The barrel-shaped body of a tabletop robot has a front and a rear half under a cloth sleeve. Design the rear half. It must come off rearward with the head in place. The datum is the body's axis and the tabletop, y to the rear, in mm.

- Outside: the arc through radius 76 at z 0, 88 at z 65 and 74 at z 152, to match the front half at y 0.
- It stands on the base at z 7, with M3 screws from below at (±52, 52).
- Front half: two tabs reach 12 behind the split, outer faces at x ±83, with M3 inserts at y 6, z 80.
- Neck ring: radius 77.9, underside at z 112, inserts at z 117, at 35 and 145 degrees. It is lowered in from above.
- Connector bay: 84 wide, up to z 52. Switch housing: 30 wide, up to z 72.
- The head needs the space above z 125.
- Screw heads must not show through the cloth. Indoors, three a year.

The sleeve hides this half and a base carries the weight, so it is a thin PLA print. It stands upright in 0.3 mm layers, whose marks the cloth covers.

The wall is 2 mm thick up to z 100. Above that it thickens inward to form a seat of radius 78 with a ledge at z 112, where the neck ring lies. The top edge at z 122 has a chamfer that leads the ring in.

Two bosses at the foot take inserts for the base's screws. At each side a pad rests on the front half's tab at x 83, with 2.5 mm under the screw's head. All side screws sit in 6.2 mm counterbores below the skin, so the cloth lies smooth.

Two notches clear the connector bay and the switch housing by 0.4 mm. They are open at the bottom and carry no connectors, so the half slides off rearward with no wire attached. The wall above them starts in mid-air, 27 mm long on each side of the switch housing, so the notches' tops are printed on support, and so are the two pads.

The part in OpenSCAD (millimetres):

```openscad
// Body cover.

$fn = 96;
BARREL_FN = 288;
ARC_STEPS = 32;
eps = 0.01;

LEAD = 0.4;
M3_CLEAR = 3.4;  // clearance hole
M3_WELL = 6.2;  // the counterbore for an M3 head
INSERT_D = 4;
INSERT_L = 4;
SHIELD_POST_ANGLE = 35;
RIM_FOOT_Z = 112;
RIM_SEAT_R = 78;
RIM_LEDGE = 2;
NECK_SCREW_R = 80;
NECK_SCREW_Z = 117;
BARREL = [[76, 0], [88, 65], [74, 152]];
BODY_WALL = 2;
SHOULDER_Z = 100;
SHELL_TOP = 122;  // the halves' top edge stays 13 from the head at a full nod and lean, and 5 on both hard stops
SHELL_PCD = 147;
SHELL_BOSS_D = 7.4;
SHELL_BOSS_H = 9;
TAB_X = 83;
TAB_L = 12;
TAB_Z = 80;
TAB_SCREW_X = 85.5;
BASE_Z = 3;
BASE_T = 4;
FLOOR = BASE_Z + BASE_T;
BAY_W = 84;
BAY_TOP = 52;
HOOD_W = 30;
HOOD_TOP = 72;

DIAGONALS = [45, 135];
SHIELD_POSTS = [SHIELD_POST_ANGLE, 180 - SHIELD_POST_ANGLE];

// The centre of the circle through three points.
function arc_center(a, b, c) =
    let (u = b - a, v = c - a)
    a + [v[1] * (u * u) - u[1] * (v * v), u[0] * (v * v) - v[0] * (u * u)] / (2 * cross(u, v));

BARREL_CENTER = arc_center(BARREL[0], BARREL[1], BARREL[2]);
BARREL_RADIUS = norm(BARREL[0] - BARREL_CENTER);

// The body's radius at height z, or that of a layer so far outside it.
function girth(z, out = 0) =
    BARREL_CENTER[0] + sqrt(pow(BARREL_RADIUS + out, 2) - pow(z - BARREL_CENTER[1], 2));

function meridian(out, z0, z1) =
    [for (i = [0:ARC_STEPS]) let (z = z0 + (z1 - z0) * i / ARC_STEPS) [girth(z, out), z]];

module barrel(out, z0, z1) {
    rotate_extrude($fn = BARREL_FN)
        polygon(concat(meridian(out, z0, z1), [[0, z1], [0, z0]]));
}

module shell_wall() {
    ledge = RIM_SEAT_R - RIM_LEDGE;
    seat = [  // for the neck rim
        [RIM_SEAT_R + LEAD, SHELL_TOP],
        [RIM_SEAT_R, SHELL_TOP - LEAD],
        [RIM_SEAT_R, RIM_FOOT_Z],
        [ledge, RIM_FOOT_Z],
        [ledge, RIM_FOOT_Z - BODY_WALL]
    ];
    rotate_extrude(angle = 180, $fn = BARREL_FN)
        polygon(concat(
            meridian(0, FLOOR, SHELL_TOP),
            seat,
            meridian(-BODY_WALL, SHOULDER_Z, FLOOR)
        ));
}

// A boss for one of the base's screws.
module shell_boss() {
    linear_extrude(SHELL_BOSS_H) {
        circle(d = SHELL_BOSS_D);
        translate([0, -(SHELL_BOSS_D - 2) / 2])
            square([girth(FLOOR, -0.4) - SHELL_PCD / 2, SHELL_BOSS_D - 2]);
    }
}

// A hole for an insert, with a chamfer at the mouth.
module insert_hole() {
    r = INSERT_D / 2;
    lead = LEAD / 2;
    depth = INSERT_L + 2;
    rotate_extrude()
        polygon([[0, -eps], [r + lead, -eps], [r + lead, 0], [r, lead], [r, depth], [0, depth]]);
}

// The rear half of the barrel; it comes off sideways, with the head in place.
module half_shell() {
    difference() {
        union() {
            shell_wall();
            for (angle = DIAGONALS)
                rotate(angle) translate([SHELL_PCD / 2, 0, FLOOR]) shell_boss();
        }
        for (angle = DIAGONALS)
            rotate(angle) translate([SHELL_PCD / 2, 0, FLOOR]) insert_hole();
        // the neck rim's screws, sunk under the sleeve
        for (angle = SHIELD_POSTS)
            rotate(angle) translate([NECK_SCREW_R, 0, NECK_SCREW_Z]) rotate([0, 90, 0]) {
                cylinder(d = M3_WELL, h = 2 * BODY_WALL + 1);
                cylinder(d = M3_CLEAR, h = 2 * BODY_WALL + 1, center = true);
            }
    }
}

module pads() {
    intersection() {
        barrel(-BODY_WALL / 2, FLOOR, SHOULDER_Z);
        for (side = [0, 1])
            mirror([side, 0, 0])
                translate([TAB_X, 0, TAB_Z - TAB_L / 2])
                    cube([100 - TAB_X, TAB_L, TAB_L]);
    }
}

difference() {
    union() {
        half_shell();
        pads();
    }
    // notches for the rear bay and the stop switch
    for (notch = [[BAY_W, BAY_TOP], [HOOD_W, HOOD_TOP]])
        translate([-notch[0] / 2 - LEAD, 0, 0])
            cube([notch[0] + 2 * LEAD, 100, notch[1] + LEAD]);
    for (side = [0, 1])
        mirror([side, 0, 0]) translate([0, TAB_L / 2, TAB_Z]) rotate([0, 90, 0]) {
            translate([0, 0, TAB_X - eps]) cylinder(d = M3_CLEAR, h = 100 - TAB_X);
            translate([0, 0, TAB_SCREW_X]) cylinder(d = M3_WELL, h = 100 - TAB_SCREW_X);
        }
}
```
